In a small servo, a wheel and a pinion turn together on a fixed pin and drive the output gear. This is the pinion. Datum: its lower face, z up, mm.

- Output gear: 33 teeth, module 0.5, shifted -0.35, 11 from the pin, z 0 to 4. Tooth force 202 N at stall.
- Its wheel, a separate piece 2 thick, lies at z 4.2 to 6.2 and brings in 0.59 N m. It must run true and never slip.
- Pin: hardened, Ø2, greased.
- Below, another gear's end face touches at z 0; above, a brass thrust face lies at z 6.5. End play 0.2.
- Reduction to the output 3:1; up to 670 rpm, both ways.
- Very small bores cannot be ground in this shop.
- 3,000 a year.

Three to one on 33 teeth makes 11 teeth. So few would be undercut, and a shift of +0.35 all but removes that. With 3.8 mm of face in mesh at the worst end play, the root sees about 202 / (3.8 x 0.5) x 3 = 320 MPa, so the steel is case-hardened 16MnCr5. It is turned, hobbed, hardened and ground.

The teeth run the full 6.3 mm. Over the top 2.1 mm their tips are turned down to 5.8 mm, and the wheel presses onto this stub through a matching toothed hole. The teeth themselves carry the torque, and the full teeth below make the wheel's shoulder. The stub stands 0.1 mm above the wheel, so the pinion's hard end takes the thrust.

The bore is reamed to 2.03 mm before hardening, with room for the press fit to close it a little. Both ends have a 0.2 mm chamfer to find the pin.

CAD program (CadQuery, mm):

```python
"""Pinion 3."""

import math
import cadquery as cq

LEAD_IN = 0.3
MESH_4 = (0.5, 11, 33)
PRESSURE_ANGLE, SHIFT = 20, 0.35  # pinions are shifted out, wheels in
BACKLASH = {0.3: 0.02, 0.4: 0.01, 0.5: 0.01}  # by module: what each tooth is thinned by, least where the horn feels it
GEAR_BORE_D = 2.03
PIN_LEAD = 0.2
PINION_3 = (6.3, 2.1, 5.8)


def polar(r, angle):
    return r * math.cos(angle), r * math.sin(angle)


def tip_d(module, teeth, shift):
    return module * (teeth + 2 + 2 * shift)


def tooth_flank(module, teeth, shift, thinned, tip):
    """(radius, half the tooth's angle) from the root to the tip of an involute tooth."""
    alpha, pitch_r = math.radians(PRESSURE_ANGLE), module * teeth / 2
    base_r, root_r = pitch_r * math.cos(alpha), pitch_r - module * (1.25 - shift)
    half = (module * (math.pi / 2 + 2 * shift * math.tan(alpha)) - thinned) / (2 * pitch_r) + math.tan(alpha) - alpha
    first, last = (math.sqrt((r / base_r) ** 2 - 1) for r in (max(base_r, root_r), tip / 2))
    rolls = [first + (last - first) * math.sqrt(k / 4) for k in range(5)]
    involute = [(base_r * math.hypot(1, t), half - t + math.atan(t)) for t in rolls]
    return [(root_r, half)] * (root_r < base_r) + involute


def gear_outline(module, teeth, shift):
    """A spur gear with a tooth on +X."""
    flank = tooth_flank(module, teeth, shift, BACKLASH[module], tip_d(module, teeth, shift))
    (root_r, root_a), (tip_r, _), step = flank[0], flank[-1], 2 * math.pi / teeth
    outline = cq.Workplane("XY").moveTo(*polar(root_r, -root_a))
    for k in range(teeth):
        middle = k * step
        rising, falling = ([polar(r, middle + side * a) for r, a in flank] for side in (-1, 1))
        if len(flank) > 5:  # radial under the base circle
            outline = outline.lineTo(*rising[1])
        outline = (
            outline.spline(rising[-4:], includeCurrent=True)
            .threePointArc(polar(tip_r, middle), falling[-1])
            .spline(falling[-5:-1][::-1], includeCurrent=True)
        )
        if len(flank) > 5:
            outline = outline.lineTo(*falling[0])
        outline = outline.threePointArc(polar(root_r, middle + step / 2), polar(root_r, middle + step - root_a))
    return outline.close()


(module, teeth, _), (length, stub_l, stub_d) = MESH_4, PINION_3

# turned off the stub, whose end is chamfered to find the wheel's grooves
corners = [(stub_d / 2 - LEAD_IN, 0), (stub_d, 0), (stub_d, stub_l), (stub_d / 2, stub_l), (stub_d / 2, LEAD_IN)]
tips = (
    cq.Workplane("XZ")
    .polyline([(r, length - z) for r, z in corners])
    .close()
    .revolve(360, (0, 0, 0), (0, 1, 0))
)

result = (
    gear_outline(module, teeth, SHIFT)
    .extrude(length)
    .cut(tips)
    .faces("<Z")
    .workplane(origin=(0, 0, 0))
    .hole(GEAR_BORE_D)
    .edges("%CIRCLE")
    .edges(cq.selectors.RadiusNthSelector(0))
    .chamfer(PIN_LEAD)
)
```
